- Job: closes the slit in the back of a light glove after the hand has gone in. The wearer works it with a weak hand.
- Datum: middle of the glove's cuff edge.
- Slit: 4 mm wide, centred 6 mm to the thumb's side, running 41 mm forward from the cuff into an oval opening, 32 mm long and 38 mm across, centred 57 mm forward and 3 mm to the thumb's side. The edges of both carry binding 6 mm wide.
- Glove back: 70 mm wide at the cuff and 78 mm at 52 mm forward, faced with loop pile.
- Hook patch: 30 × 20 mm, carried on the underside, centred 26 mm forward and 14 mm to the little finger's side.
- Pull when closing: taken as 20 N.
- Must lift clear of the slit without coming off.
- 30,000 a year.

A tongue fixed at one end stays with the glove and still lifts clear. It is sewn on along a straight edge 21 mm to the thumb's side, which leaves 7 mm between that edge and the slit's binding for the seam. Beside the oval this room runs out: the oval's binding reaches the edge 42 mm forward, and a seam carried on to 52 mm would end over the opening, with no cloth to sew it to. So the seam, 2 mm in from the edge, stops 40 mm from the cuff, and the front 12 mm stays loose.

From there it reaches 56 mm across, well past the slit. The hook patch ends 11 mm before the free end, and that unhooked margin is what a weak hand takes hold of. The flap is 52 mm long, so it covers the whole slit and the start of the oval. The corners of its free end are rounded at 24 mm, nearly a half circle, and don't snag or peel in a sleeve. The loose front corner beside the seam would catch if it were square, so it is rounded too, at 10 mm, which begins 42 mm forward, just past the seam's end. The tape that binds the flap's free edges has to follow this corner, and its designer is asked to cut it 6 mm longer: the arc is 16 mm long, where a square corner has 10 mm of front edge.

The cloth is 1.5 mm stretch laminate, die-cut flat, which follows the rounded back without forming. At 20 N it carries about 0.26 MPa across its width, and 0.33 MPa along the 40 mm that are sewn.

CAD program (FreeCAD, mm):

```python
"""Mirror flap. It lifts to let the hand in, and is drawn across the slit and hooked down."""

import math
import FreeCAD as App
import Part
from FreeCAD import Vector

MIRROR_L, MIRROR_WRIST, MIRROR_KNUCKLES, MIRROR_R = 130, (70, 36), (90, 24), 11  # outside, wide and high; 184 round inside the shut cuff
MIRROR_CLOTH = 1.5
BINDING_W = 6
FLAP_L, FLAP_FROM, FLAP_TO, FLAP_R = 52, -21, 35, 24  # it is sewn on along its straight end, on the thumb's side of the slit
FLAP_CORNER_R = 10  # of the loose front corner beside the seam, which stops 40 from the cuff, short of the oval's binding
MIRROR_SPLAY, MIRROR_SLOPE = (math.degrees(math.atan(abs(front - rear) / 2 / MIRROR_L)) for rear, front in zip(MIRROR_WRIST, MIRROR_KNUCKLES))


def tan(angle):
    return math.tan(math.radians(angle))


def mirror_form(layer=0):
    """The shape of the mirror glove, with layer added all round. It runs on past both ends."""
    slabs = []
    for across, along, size, angle in (
        (Vector(0, 1, 0), Vector(0, 0, 1), MIRROR_WRIST[0], -MIRROR_SPLAY),
        (Vector(0, 0, 1), Vector(0, 1, 0), MIRROR_WRIST[1], MIRROR_SLOPE),
    ):
        edge = [(x, size / 2 + x * tan(angle) + layer * math.hypot(1, tan(angle))) for x in (BINDING_W, -MIRROR_L - BINDING_W)]
        corners = edge + [(x, -half) for x, half in edge[::-1]]
        points = [Vector(x, 0, 0) + across * y - along * MIRROR_L for x, y in corners]
        slabs.append(Part.Face(Part.makePolygon(points + points[:1])).extrude(along * (2 * MIRROR_L)))
    form = slabs[0].common(slabs[1]).Solids[0]
    return form.makeFillet(MIRROR_R + layer, sorted(form.Edges, key=lambda e: e.Length)[-4:])


# The rounded edge over the flap: its axis, the normal of the top, and the way across
splay, slope = math.radians(MIRROR_SPLAY), math.radians(MIRROR_SLOPE)
outer_r = MIRROR_R + MIRROR_CLOTH
top = Vector(-math.sin(slope), 0, math.cos(slope))
side = Vector(math.sin(splay), math.cos(splay), 0)
axis = side.cross(top)
axis.normalize()
across = top.cross(axis)
centre = Vector(0, MIRROR_WRIST[0] / 2 - MIRROR_R / math.cos(splay), MIRROR_WRIST[1] / 2 - MIRROR_R / math.cos(slope))


def square_to_skin(x, y, height):
    """Where the line square to the skin at x, y of the plan is at a height over the axis."""
    p = Vector(x, y, 0) - centre
    q = p + Vector(0, 0, (outer_r - p.dot(top)) / top.z)
    shift = q.dot(across)
    if shift > 0:  # on the rounded edge
        a = across.z ** 2 + top.z ** 2
        b = p.dot(across) * across.z + p.dot(top) * top.z
        c = p.dot(across) ** 2 + p.dot(top) ** 2 - outer_r ** 2
        q = p + Vector(0, 0, (-b + math.sqrt(b * b - a * c)) / a)
        shift = height * q.dot(across) / q.dot(top)
    return centre + axis * q.dot(axis) + across * shift + top * height


def arc(x, y, r, start, end, steps=32):
    angles = [start + (end - start) * i / steps for i in range(steps + 1)]
    return [(x + r * math.cos(a), y + r * math.sin(a)) for a in angles]


def flap_plan():
    """Its outline, in pieces that end where the rounded edge begins."""
    y = FLAP_TO - FLAP_R
    right, left = -FLAP_R, -FLAP_L + FLAP_R
    tangent = centre + top * outer_r
    turns = []
    for x, sign in ((right, -1), (left, 1)):
        distance = (tangent - Vector(x, y, 0)).dot(side)
        turns.append(math.pi / 2 - splay + sign * math.acos(distance / FLAP_R))
    corner_x, corner_y = -FLAP_L + FLAP_CORNER_R, FLAP_FROM + FLAP_CORNER_R
    return [
        [(0, FLAP_FROM), (0, y)],
        arc(right, y, FLAP_R, 0, turns[0]),
        arc(right, y, FLAP_R, turns[0], math.pi / 2),
        [(right + (left - right) * i / 8, FLAP_TO) for i in range(9)],
        arc(left, y, FLAP_R, math.pi / 2, turns[1]),
        arc(left, y, FLAP_R, turns[1], math.pi),
        [(-FLAP_L, y), (-FLAP_L, corner_y)],
        arc(corner_x, corner_y, FLAP_CORNER_R, math.pi, 3 * math.pi / 2),
        [(corner_x, FLAP_FROM), (0, FLAP_FROM)],
    ]


def plan_wire(height):
    edges = []
    for piece in flap_plan():
        points = [square_to_skin(x, y, height) for x, y in piece]
        if len(points) == 2:
            edges.append(Part.LineSegment(*points).toShape())
        else:
            curve = Part.BSplineCurve()
            curve.interpolate(Points=points, Parameters=[i / (len(points) - 1) for i in range(len(points))])
            edges.append(curve.toShape())
    return Part.Wire(edges)


outline = Part.makeLoft([plan_wire(MIRROR_R / 2), plan_wire(outer_r + MIRROR_CLOTH)], True, True)
cloth = mirror_form(MIRROR_CLOTH).cut(mirror_form())

result = cloth.common(outline)
Part.show(result)
```
